One open side of a rover's computer housing needs a removable closure that also carries a 30 mm fan, 7 mm deep with a 28 mm bore and screw holes 24 mm apart, centred at (42, 46) so that it blows along a heat sink inside. Measured from the housing's lower rear corner, the closure sits in a recess 1 mm deep that spans 1 to 82.5 by 1 to 69.5 mm, with 45° corners of 8.4 mm at both front corners and 4.4 mm at the upper rear one. Bosses for 2.2 mm tapping screws stand at (6.5, 65), (75, 62.5), (4.5, 45.5), (79, 38.5), (79, 28.5), (75, 8) and (27.5, 4.5); it gets knocked on dry sets, and 40 are made a year.

A sheet as thick as the recess is deep lies flush and has no edge to catch on furniture. That makes it 1 mm, in 5052, which takes a knock better than a thin plastic lid. It is laser-cut, deburred and powder coated all over, so no masking is needed.

The outline follows the recess with a gap of 0.25 mm all round, which leaves room for the coating. It comes to 81 × 68 mm with three cut corners, and these also mean it fits only one way round.

Seven 2.8 mm holes match the bosses, and four more on a 24 mm square hold the fan from outside. Holes of 2.4 mm would be too tight once coated: 0.06 to 0.1 mm of powder on their walls would leave 2.2 to 2.28 mm for a 2.2 mm screw, and no play for bosses that stand a little out of place. A hole of 2.8 mm leaves at least 2.6 mm after coating and still lies well under the 4.2 mm screw heads. The air opening is 27 mm across. It spans nearly all of the fan's bore, yet leaves metal round the four fan screws, whose centres lie 17 mm from the fan's axis. Left as an open circle it would let a finger reach the blades, so it is cut as five parallel slots with round ends, 3 mm wide and 5 mm apart between centres. The 2 mm bars between them keep fingers out and lie flush with the sheet; about 56% of the circle stays open.

The model, in CadQuery:

```python
"""Fan cover."""

from math import sqrt
import cadquery as cq

SKIN_T = 1
BOX_L = 83.5
BOX_BEVEL = 9
FRONT_H = 70.5
FRONT_SCREWS = [(6.5, 65), (75, 62.5), (4.5, 45.5), (79, 38.5), (79, 28.5), (75, 8), (27.5, 4.5)]
FAN_PITCH = 24
FAN_OPENING = 27
FAN_SLOT_W, FAN_SLOTS = 3, (-10, -5, 0, 5, 10)  # too narrow for a finger
SCREW_HOLE_D = 2.8  # at least 2.6 once powder coated, for 2.2 mm screws
FRONT_FAN_AT = (42, 46)


def both(half):
    return -half, half


def box_outline(height, inner_bevel, inset):
    """The side of a box with cut corners, drawn in by inset."""
    x0, x1, z0, z1, less = inset, BOX_L - inset, inset, height - inset, inset * (2 - sqrt(2))
    b, c = BOX_BEVEL - less, inner_bevel - less
    return [(x0, z0), (x1 - b, z0), (x1, z0 + b), (x1, z1 - b), (x1 - b, z1), (x0 + c, z1), (x0, z1 - c)]


def fan_screws(centre):
    return [(centre[0] + x, centre[1] + z) for x in both(FAN_PITCH / 2) for z in both(FAN_PITCH / 2)]


def cover_with_fan(side, screws, centre, thickness):
    cover = (
        cq.Workplane("XY")
        .polyline(side)
        .close()
        .extrude(thickness)
        .pushPoints(screws + fan_screws(centre))
        .circle(SCREW_HOLE_D / 2)
        .cutBlind(thickness)
    )
    for x in FAN_SLOTS:  # each ends on the opening's circle
        length = 2 * sqrt((FAN_OPENING - FAN_SLOT_W) ** 2 / 4 - x ** 2) + FAN_SLOT_W
        cover = (
            cover.pushPoints([(centre[0] + x, centre[1])])
            .slot2D(length, FAN_SLOT_W, 90)
            .cutBlind(thickness)
        )
    return cover


result = cover_with_fan(box_outline(FRONT_H, 5, 1.25), FRONT_SCREWS, FRONT_FAN_AT, SKIN_T)
```
